A belt drive behind a rod cylinder must be closed against fingers and cardboard scraps of 1 mm and more (IP40). It stands on a plate 44.7 x 117.7 x 7 mm, whose middle is 35 mm above the cylinder's axis; the front face of the plate touches the motor and the cylinder, which is 46.5 mm square. Four pillars on a 32.5 mm square round the cylinder's axis end 31.5 mm from that front face and have M6 threads. The pulleys reach to 30.5 mm. With the belt taut, its tension roller reaches 21.4 mm sideways from the cylinder's axis. Each long edge of the plate has three M3 threads at half its thickness, -6.5, 42 and 76.5 mm from the cylinder's axis. Overall the cover may be 60 mm wide and 38 mm deep. There will be 500 a year, and the belt has to stay easy to reach.

For 500 a year I mill this box from solid 6061 and avoid a casting die. It measures 50 x 123 x 33.8 mm with 2.5 mm walls. Inside corners have a 5.5 mm radius, so a 10 mm cutter can clear the full 31.3 mm depth.

The roof rests on the four pillars and leaves 1 mm over the pulleys. The side wall clears the tension roller by 1.1 mm. The rim is set back 0.2 mm from the plate's front face, so it can't land on the cylinder first and hold the roof off the pillars. Six M3 screws draw the sides to the plate; their seats are 0.8 mm deep and open toward the rim, and leave 1.7 mm of wall under the heads. Ten screws in all free the cover. A 2 mm edge radius and tumbling take off the sharp edges.

CAD program (CadQuery, mm):

```python
"""Belt cover."""

import cadquery as cq

CLEARANCE = {2: 2.4, 2.5: 3.0, 3: 3.4, 5: 5.5, 6: 6.4}
EDGE = 0.3
MOUNT_THREAD = 6


class Size32:
    bolts = 32.5  # ISO 15552


BOX_W, BOX_H, BOX_L, BOX_BELOW, BOX_R, BOX_EDGE_R = 50, 123, 34, 26.5, 5, 2
BOX_WALL = 2.5
BOX_INNER_R = 5.5
BOX_SET_BACK = 0.2
PLATE_T = 7
BOX_BAND_L, BOX_BAND_STEP = 3, 0.3
BOX_Y = BOX_H / 2 - BOX_BELOW
EDGE_SCREW = 3
EDGE_SCREW_YS = (-6.5, 42, 76.5)
SPOT_W = 7
SPOT_DEPTH = 0.8


def square_pattern(side):
    return [(x * side / 2, y * side / 2) for x, y in ((1, 1), (-1, 1), (-1, -1), (1, -1))]


# the band round the rim
band = (
    cq.Workplane("XY", origin=(0, BOX_Y, BOX_SET_BACK))
    .box(
        BOX_W - 2 * BOX_BAND_STEP,
        BOX_H - 2 * BOX_BAND_STEP,
        BOX_BAND_L - BOX_SET_BACK,
        centered=(True, True, False),
    )
    .edges("|Z")
    .fillet(BOX_R - BOX_BAND_STEP)
)

cavity = (
    cq.Workplane("XY", origin=(0, BOX_Y, 0))
    .box(BOX_W - 2 * BOX_WALL, BOX_H - 2 * BOX_WALL, BOX_L - BOX_WALL, centered=(True, True, False))
    .edges("|Z")
    .fillet(BOX_INNER_R)
)

cover = (
    cq.Workplane("XY", origin=(0, BOX_Y, BOX_BAND_L))
    .box(BOX_W, BOX_H, BOX_L - BOX_BAND_L, centered=(True, True, False))
    .edges("|Z")
    .fillet(BOX_R)
    .faces(">Z")
    .edges()
    .fillet(BOX_EDGE_R)
    .union(band)
    .cut(cavity)
    .faces("<Z")
    .edges()
    .chamfer(EDGE)
)

mount_holes = (
    cq.Workplane("XY")
    .pushPoints(square_pattern(Size32.bolts))
    .circle(CLEARANCE[MOUNT_THREAD] / 2)
    .extrude(2 * BOX_L)
)
cover = cover.cut(mount_holes)

for side in (-1, 1):  # seats of the edge screws, open toward the rim
    seats = (
        cq.Workplane("YZ", origin=(side * BOX_W / 2, 0, 0))
        .pushPoints([(y, 0) for y in EDGE_SCREW_YS])
        .slot2D(PLATE_T + SPOT_W, SPOT_W, 90)
        .extrude(SPOT_DEPTH, both=True)
    )
    cover = cover.cut(seats)

edge_holes = (
    cq.Workplane("YZ")
    .pushPoints([(y, PLATE_T / 2) for y in EDGE_SCREW_YS])
    .circle(CLEARANCE[EDGE_SCREW] / 2)
    .extrude(BOX_W, both=True)
)
cover = cover.cut(edge_holes)

result = cover
```
